- Carries the two upper wheels of a pipe cutter along the frame's rails, pushed and drawn back by the feed screw.
- Datum: a point on the feed axis in the wheel plane; y away from the pipe.
- Rails: inner faces at x = ±93, 16 mm thick, clear for 8 mm outward.
- Wheels: 46 mm across at (±56, 17.5), hubs 20 × 20. Pins 8.96 mm, 34 long, but 9.03 mm for the first 4 mm under the head, which is pressed into the slide and alone holds the pin; heads 11.4 across flats and 3.5 high, kept from turning.
- Screw: tip bears on a hardened disc, 15.04 across and 5 thick, with its face at y = 100.5. Behind the tip are a 21 mm collar, 7 long, and a 14 mm neck, 8 long.
- Two sprung guides turn on 10 mm pins at (±51.5, 57). Their cheeks start at z = ±24, and their coils, 19 across and 15 high, sit round the pins.
- Loads: 8 kN from the screw; 6.1 kN a wheel, up to 49° off the feed axis.
- Gritty, wet work; 3,000 a year.

This piece is an arch between screw and wheels, with room inside for wheels and coils. A cored sand casting in ductile iron gives that room without heavy milling.

The core leaves a pocket 17 mm high for blades and springs. Wheel cheeks are then faced to 20.1 mm, and 12 mm slots hold the pins' heads. The shoes are about 37 mm long. Their grooves are 16.1 mm high, so each rail face has 0.05 mm of play, and their lips reach 6 mm over the rails.

At the neck, a T-slot 22.5 mm wide takes the screw's collar. Two lugs 4.5 mm thick, 15.6 mm apart, catch it with 0.5 mm of end play, so the screw can also pull. The slot is open above and below, and the collar hooks in sideways. The disc is pressed into a 15 mm seat and stands 0.5 mm proud, so the tip never rubs on iron.

The guide bosses end at z = ±23.5, half a millimetre inside the guides' cheeks.

The part in CadQuery (millimetres):

```python
"""Slide."""

from math import cos, radians, sin, tan
import cadquery as cq

DRAFT = 2  # sand castings part in the plane of the wheels; heights named _Z count from that plane
STOCK = 2  # on cast faces that are machined
SIDE_PLAY = 0.05
PIN_D = 10
RAIL_X = 93
RAIL_Z = 8
WHEEL_X = 56
HUB_Z = 10
AXLE_HOLE = 9
AXLE_SINK_D = 10.4
BOSS_R, BOSS_Z, KEY_W, KEY_Z, KEY_PAST = 10.5, 19, 12, 15.5, 6.5
POCKET_Z, CHEEK_Z, CHEEK_R, CHEEK_OFF, CHEEK_ANGLE = 8.5, HUB_Z + SIDE_PLAY, 31.5, 19.5, 50
SLIDE_IN_R = 49
SLIDE_OUT_R = 94.5
SLIDE_Z = 16
SLIDE_FOOT = 8
TOP_WHEEL_Y, PIVOT, PIVOT_BOSS_R, PIVOT_BOSS_Z = 17.5, (51.5, 57), 10, 23.5
SHOE_X, SHOE_TOP, SHOE_Z, SHOE_PLAY = 99, 46, 14.5, 0.15
NECK_X, NECK_TOP, SLOT_W, SLOT_FLOOR, LUG_GAP, LUG_H = 19, 112.5, 22.5, 100, 15.6, 4.5
PLUG_SEAT_D = 15
PLUG_H = 5
PLUG_PROUD = 0.5
FRONT_WALL_R, BACK_WALL_R, ROOF_Z = 56, 86, 11.5
SIDES = (1, -1)


def polar(r, angle, at=(0, 0)):
    return at[0] + r * cos(radians(angle)), at[1] + r * sin(radians(angle))


def both_sides(x, y):
    return [(side * x, y) for side in SIDES]


def drafted(plan, height, edge):
    """A cast plate: it rises from the parting both ways with draft, and has rounded edges."""
    half = cq.Workplane("XY").placeSketch(plan).extrude(height, taper=DRAFT)
    return half.faces(">Z").edges().fillet(edge).mirror("XY", union=True)


def cast_boss(r, height, edge=1.5):
    return drafted(cq.Sketch().circle(r), height, edge)


def cast_barrel(half_width, height, y0, y1):
    """A boss along y with a flat top, sloping shoulders and drafted ends."""
    # the shoulders take 4.5 off the top and 9 off the drafted sides
    flat = half_width - height * tan(radians(DRAFT)) - 4.5
    run, drop = 4.5 + 9 * sin(radians(DRAFT)), 9 * cos(radians(DRAFT))
    shoulders = (
        cq.Workplane("XZ")
        .polyline([
            (flat - run, height + drop),
            (flat + 2 * run, height - 2 * drop),
            (-flat - 2 * run, height - 2 * drop),
            (-flat + run, height + drop),
        ])
        .close()
        .extrude(2 * y1, both=True)
    )
    return (
        cq.Workplane("XY", origin=(0, (y0 + y1) / 2, 0))
        .rect(2 * half_width, y1 - y0)
        .extrude(height, taper=DRAFT)
        .intersect(shoulders)
        .edges("|Y and (not <Z)")
        .fillet(3)
        .mirror("XY", union=True)
    )


def cheek_centre(wheel_y, way):
    """Centre of the cutter that faces the cheeks of the right-hand pocket; way is the side of the pipe."""
    return polar(CHEEK_OFF, way * (180 - CHEEK_ANGLE), (WHEEL_X, wheel_y))


def seat_wheels(body, wheel_y, way):
    """Machines two wheel seats: cheeks, pin holes and the slots that key the pins' heads."""
    cheeks = (
        cq.Workplane("XY")
        .pushPoints(both_sides(*cheek_centre(wheel_y, way)))
        .circle(CHEEK_R)
        .extrude(CHEEK_Z, both=True)
    )
    keys = (
        cq.Workplane("XY", origin=(0, 0, KEY_Z))
        .pushPoints(both_sides(WHEEL_X, wheel_y + way * KEY_PAST))
        .slot2D(4 * KEY_PAST + KEY_W, KEY_W, 90)
        .extrude(BOSS_Z)
    )
    return (
        body.cut(cheeks)
        .cut(keys)
        .copyWorkplane(cq.Workplane("XY", origin=(0, 0, KEY_Z)))
        .pushPoints(both_sides(WHEEL_X, wheel_y))
        .cskHole(AXLE_HOLE, AXLE_SINK_D, 90)
    )


def slide_casting():
    neck_corners = cq.selectors.BoxSelector((-NECK_X, SLIDE_OUT_R - 3, -1), (NECK_X, SLIDE_OUT_R, 1))
    plan = (
        cq.Sketch()
        .circle(SLIDE_OUT_R)
        .circle(SLIDE_IN_R, mode="s")
        .push([(0, SLIDE_FOOT - SLIDE_OUT_R)])
        .rect(3 * SLIDE_OUT_R, 2 * SLIDE_OUT_R, mode="s")
        .reset()
        .vertices("not (<X or >X)")
        .fillet(11)
        .reset()
        .vertices("<X or >X")
        .fillet(6)
        .reset()
        .push([(0, SLIDE_OUT_R)])
        .rect(2 * NECK_X - 5, 26)
        .reset()
        .clean()
        .vertices(neck_corners)
        .fillet(12)
        .reset()
    )
    shoe = (
        cq.Sketch()
        .polygon([
            (70, SLIDE_FOOT + 1),
            (RAIL_X, SLIDE_FOOT + 1),
            (SHOE_X + STOCK, SLIDE_FOOT + 6),
            (SHOE_X + STOCK, SHOE_TOP),
            (70, SHOE_TOP),
            (70, SLIDE_FOOT + 1),
        ])
        .vertices()
        .fillet(3)
        .reset()
    )
    foot = drafted(shoe, SHOE_Z, 2)
    body = drafted(plan, SLIDE_Z, 4).union(foot).union(foot.mirror("YZ"))
    # the corners between the tops of the shoes and the back of the arch
    body = (
        body.edges()
        .filter(lambda e: 80 < abs(e.Center().x) < 84 and SHOE_TOP - 1 < e.Center().y < SHOE_TOP)
        .fillet(2)
    )
    body = body.union(cast_barrel(NECK_X, SLIDE_Z, SLIDE_OUT_R - 14, NECK_TOP))
    for x, y in both_sides(WHEEL_X, TOP_WHEEL_Y):
        body = body.union(cast_boss(BOSS_R, BOSS_Z).translate((x, y, 0)))
    for x, y in both_sides(*PIVOT):
        body = body.union(cast_boss(PIVOT_BOSS_R, PIVOT_BOSS_Z + STOCK).translate((x, y, 0)))
        root = cq.selectors.BoxSelector((x - 1, y - 1, -SLIDE_Z - 1), (x + 1, y + 1, SLIDE_Z + 1))
        body = body.edges(root).fillet(2)
    return body


def slide_core():
    """The room for wheels and guide springs: it runs through the arch, and opens at the throat, the feet and the back."""
    walls = ((BACK_WALL_R, -10, 39), (BACK_WALL_R, 141, 190))
    roof = (BACK_WALL_R, 57, 123)
    throat = (FRONT_WALL_R, 58, 122)
    edges = [cq.Edge.makeCircle(r, angle1=start, angle2=end) for r, start, end in (*walls, roof, throat)]
    back_opening = [
        polar(BACK_WALL_R, 39),
        polar(SLIDE_OUT_R + 16, 39),
        polar(SLIDE_OUT_R + 16, 57),
        polar(BACK_WALL_R, 57),
    ]
    front_opening = [
        polar(FRONT_WALL_R, 58),
        polar(SLIDE_IN_R - 18, 58),
        (17, -15),
        polar(BACK_WALL_R, -10),
    ]
    for side in SIDES:
        for points in (back_opening, front_opening):
            edges += cq.Wire.makePolygon([cq.Vector(side * x, y, 0) for x, y in points]).Edges()
    plan = cq.Sketch().face(cq.Wire.assembleEdges(edges)).vertices().fillet(3).reset()

    spine = cq.Edge.makeCircle((FRONT_WALL_R + BACK_WALL_R) / 2, angle1=70, angle2=110)
    slot = cq.Wire.assembleEdges([spine]).offset2D((BACK_WALL_R - FRONT_WALL_R - 5) / 2)[0]
    middle = cq.Sketch().face(slot)
    return drafted(plan, POCKET_Z, 2).union(drafted(middle, ROOF_Z, 2))


slide = seat_wheels(slide_casting().cut(slide_core()), TOP_WHEEL_Y, -1)

shoe_faces = (
    cq.Workplane("XY")
    .pushPoints(both_sides(SHOE_X + 10, SHOE_TOP / 2))
    .box(20, 2 * SHOE_TOP, 3 * SHOE_Z)
)
rail_grooves = (
    cq.Workplane("XY")
    .pushPoints(both_sides(RAIL_X - SHOE_PLAY + 10, SHOE_TOP / 2))
    .box(20, 2 * SHOE_TOP, 2 * (RAIL_Z + SIDE_PLAY))
)
slide = slide.cut(shoe_faces).cut(rail_grooves)

for side in SIDES:
    slide = slide.cut(
        cq.Workplane("XY", origin=(0, 0, side * (PIVOT_BOSS_Z + STOCK)))
        .pushPoints(both_sides(*PIVOT))
        .circle(PIVOT_BOSS_R + 1)
        .extrude(STOCK, both=True)
    )
slide = slide.cut(
    cq.Workplane("XY")
    .pushPoints(both_sides(*PIVOT))
    .circle(PIN_D / 2)
    .extrude(2 * PIVOT_BOSS_Z, both=True)
)

# a T-slot, whose lugs are milled and not closed over the collar
for width, depth in ((SLOT_W, NECK_TOP - LUG_H - SLOT_FLOOR), (LUG_GAP, 20)):
    slide = slide.cut(
        cq.Workplane("XY", origin=(0, SLOT_FLOOR, 0))
        .box(width, depth, 4 * SLIDE_Z, centered=(True, False, True))
    )
slide = slide.cut(
    cq.Workplane("XZ", origin=(0, SLOT_FLOOR, 0))
    .circle(PLUG_SEAT_D / 2)
    .extrude(PLUG_H - PLUG_PROUD, both=True)
)

result = slide
```
